A servo motor has to be bolted square and central to a reducer's neck, through a plate made 1,500 times a year and changed whenever the motor changes. Measured from the motor face at 0, the motor has a 130 mm square flange, a 110 mm pilot up to 6 mm high and M8 screws on a 145 mm circle at the corners; the neck's 90 mm spacer ring bears at 28.5, with a 61.99 mm spigot reaching back to 25 and, behind 5 mm of spacer, six M6 threads 14 mm deep on a 78 mm circle. A 54 mm clamp ring turns inside from 13.5 to 27.5, and its M6 screw, at height 20.5 and 18.5 mm off the centreline, must be reached with a 5 mm hexagon key from either of two opposite sides once the motor is on.

Because the plate changes with the motor, I mill it from 6061-T6 plate; a casting would need a tool for each pattern. It follows the motor's 130 mm square, with the corners turned to 165 mm. That leaves 6 mm of metal outside the M8 threads.

The 110 mm pilot recess, 7 mm deep, and the 62 mm neck bore are cut in one set-up, so motor and spigot share an axis. The bore also clears the clamp ring by 4 mm a side.

The neck screws go in from the motor side, with their heads sunk to height 20. They grip 8.5 mm of plate, and an M6 × 25 then enters the neck by 11.5 mm.

Two 8.5 mm holes, half a turn apart, lead the key to the clamp screw. They pass between the neck screws. A 1 mm boss, 90 mm across, gives the spacer its seat.

The part in OpenSCAD (millimetres):

```openscad
// Motor plate.

$fn = 192;
eps = 0.01;

LEAD = 0.5;
NECK_SCREW_CLEAR = 6.6;
NECK_SCREW_SINK = 11;  // counterbore for ISO 4762 heads
PLATE_SIDE = 130;
PLATE_CORNER_D = 165;
PLATE_T = 27.5;
NECK_D = 90;
BOSS_H = 1;
MOTOR_PILOT_D = 110;
MOTOR_PILOT_H = 7;
MOTOR_PCD = 145;
MOTOR_THREAD = 8;
ACCESS_D = 8.5;
ACCESS_MOUTH = 11;
ACCESS_OFFSET = 18.5;
ACCESS_Z = 20.5;
ACCESS_DEPTH = 47;
NECK_BORE = 62;
NECK_PCD = 78;
NECK_SCREWS = 6;
NECK_SEAT_Z = 20;
NECK_SCREW_START = 30;
Z_SPACER = PLATE_T + BOSS_H;

// Round piece, from corners [diameter, z] of half its section.
module turned(corners) {
    rotate_extrude()
        polygon([for (c = corners) [c[0] / 2, c[1]]]);
}

// Hole up from z = 0, with a 90 degree countersink at its mouth.
module countersunk_hole(d, mouth, depth) {
    translate([0, 0, -eps]) {
        cylinder(h = depth + eps, d = d);
        cylinder(h = mouth / 2 + eps, r1 = mouth / 2 + eps, r2 = 0);
    }
}

// Through hole up from z = 0, with its screw head seated at height seat.
module counterbored_hole(d, sink, seat) {
    translate([0, 0, -eps]) {
        cylinder(h = Z_SPACER + 2 * eps, d = d);
        cylinder(h = seat + eps, d = sink);
    }
}

module polar(pcd, count, start) {
    for (i = [0 : count - 1])
        rotate([0, 0, start + i * 360 / count])
            translate([pcd / 2, 0, 0])
                children();
}

difference() {
    union() {
        linear_extrude(PLATE_T)
            intersection() {
                square(PLATE_SIDE, center = true);
                circle(d = PLATE_CORNER_D);
            }
        cylinder(h = Z_SPACER, d = NECK_D);
    }

    turned([
        [0, -eps],
        [MOTOR_PILOT_D + 2 * (LEAD + eps), -eps],
        [MOTOR_PILOT_D, LEAD],
        [MOTOR_PILOT_D, MOTOR_PILOT_H],
        [NECK_BORE, MOTOR_PILOT_H],
        [NECK_BORE, Z_SPACER - LEAD],
        [NECK_BORE + 2 * (LEAD + eps), Z_SPACER + eps],
        [0, Z_SPACER + eps]
    ]);

    polar(MOTOR_PCD, 4, 45)
        countersunk_hole(MOTOR_THREAD, MOTOR_THREAD + 2 * LEAD, PLATE_T + eps);

    polar(NECK_PCD, NECK_SCREWS, NECK_SCREW_START)
        counterbored_hole(NECK_SCREW_CLEAR, NECK_SCREW_SINK, NECK_SEAT_Z);

    // the key reaches the clamp screw from either of two opposite sides
    for (a = [0, 180])
        rotate([0, 0, a])
            translate([ACCESS_OFFSET, -PLATE_SIDE / 2, ACCESS_Z])
                rotate([-90, 0, 0])
                    countersunk_hole(ACCESS_D, ACCESS_MOUTH, ACCESS_DEPTH);
}
```
